Please design the upright centre post of a three-legged piano stool. Heights are from the floor, radii from the post's axis.

- Legs at 90, 210 and 330 degrees: 22 mm thick, long edges rounded 3 mm, flat inner ends at radius 41 from height 178 to 354. Each has three 10 x 40 dowels at 200, 245 and 320, half in the post, with 1 mm of room at the end.
- An iron nut drops in from above, its top flush with the post's at 393. Flange 75 across and 8 thick, 5 mm fillet beneath, body 31.8 across and 70 long overall. Four 3.5 x 35 screws sit at radius 31, at -21 degrees and every 90.
- A 30 mm washer travels below the nut and is fitted from underneath.

Loads: 1,000 N down, 150 N m of tilt from the nut, 134 N m at one leg. Stay within 100 mm across and above height 150. Dry rooms, in full view; 3,000 a year.

Beech glued up from staves, turned and bored from both ends, suits a round post that takes glue and wood screws. I make it 94 mm across: that houses each leg 6 mm deep and leaves 9 mm of wood outside the flange recess.

The 32 mm bore goes right through, so the nut slides in with 0.1 mm all round and the washer can be fitted from below. The recess is 76 by 8 mm, and a 5 mm chamfer under it clears the nut's fillet.

The post runs from 172 to 393, 221 mm long, which leaves 6 mm of wood below the leg pockets. These are 0.1 mm larger than the legs, with 3 mm corners to match their rounded edges. The dowel holes end at radius 20, 4 mm short of the bore. The screw pilots, 2.8 mm across and 28 deep, stop 3 mm above the pockets. Both rims are rounded 1.5 mm.

The part in FreeCAD (millimetres):

```python
"""Column. Its underside is z = 0, which is 172 above the floor."""

import math

import FreeCAD as App
import Part
from FreeCAD import Vector

column_d, column_len, column_z, column_edge = 94, 221, 172, 1.5
bore_d, bore_chamfer = 32, 5  # through bore; its chamfer clears the nut's fillet
leg_count, leg_t, leg_edge = 3, 22, 3
root_from = 178
root_to = 354
joint_r, housing_play = 41, 0.1  # the root is housed in the column at its full thickness
dowel_d = 10
dowel_len = 40
dowel_room = 1
dowel_heights = (200, 245, 320)
flange_recess_d, flange_t = 76, 8
flange_screws, flange_screw_r, flange_screw_angle = 4, 31, -21
flange_screw = dict(d=3.5, length=35, clear=4, pilot=2.8)
pilot_room = 1  # under the tip
leg_angles = [90 + i * 360 / leg_count for i in range(leg_count)]


def pilot_depth(screw, through):
    return screw["length"] - through + pilot_room


recess_z = column_len - flange_t

column = Part.makeCylinder(column_d / 2, column_len)
rims = [e for e in column.Edges if isinstance(e.Curve, Part.Circle)]
column = column.makeFillet(column_edge, rims)
column = column.cut(Part.makeCylinder(bore_d / 2, column_len))
column = column.cut(Part.makeCylinder(flange_recess_d / 2, flange_t, Vector(0, 0, recess_z)))
bore_rim = [
    e
    for e in column.Edges
    if isinstance(e.Curve, Part.Circle)
    and abs(e.Curve.Radius - bore_d / 2) < 0.01
    and e.Curve.Center.z > column_len / 2
]
column = column.makeChamfer(bore_chamfer, bore_rim)

pilots = []
for i in range(flange_screws):
    a = math.radians(flange_screw_angle + i * 360 / flange_screws)
    pilots.append(
        Part.makeCylinder(
            flange_screw["pilot"] / 2,
            pilot_depth(flange_screw, flange_t),
            Vector(flange_screw_r * math.cos(a), flange_screw_r * math.sin(a), recess_z),
            Vector(0, 0, -1),
        )
    )
column = column.cut(pilots)

housing_w = leg_t + housing_play
housing = Part.makeBox(
    column_d / 2 - joint_r + 1,
    housing_w,
    root_to - root_from + housing_play,
    Vector(joint_r, -housing_w / 2, root_from - housing_play / 2 - column_z),
)
housing = housing.makeFillet(leg_edge, [e for e in housing.Edges if e.BoundBox.XLength > 1])
dowels = [
    Part.makeCylinder(
        dowel_d / 2,
        dowel_len / 2 + dowel_room,
        Vector(joint_r, 0, z - column_z),
        Vector(-1, 0, 0),
    )
    for z in dowel_heights
]
for angle in leg_angles:
    column = column.cut(housing.rotated(Vector(0, 0, 0), Vector(0, 0, 1), angle))
    column = column.cut([d.rotated(Vector(0, 0, 0), Vector(0, 0, 1), angle) for d in dowels])

result = column
Part.show(result)
```
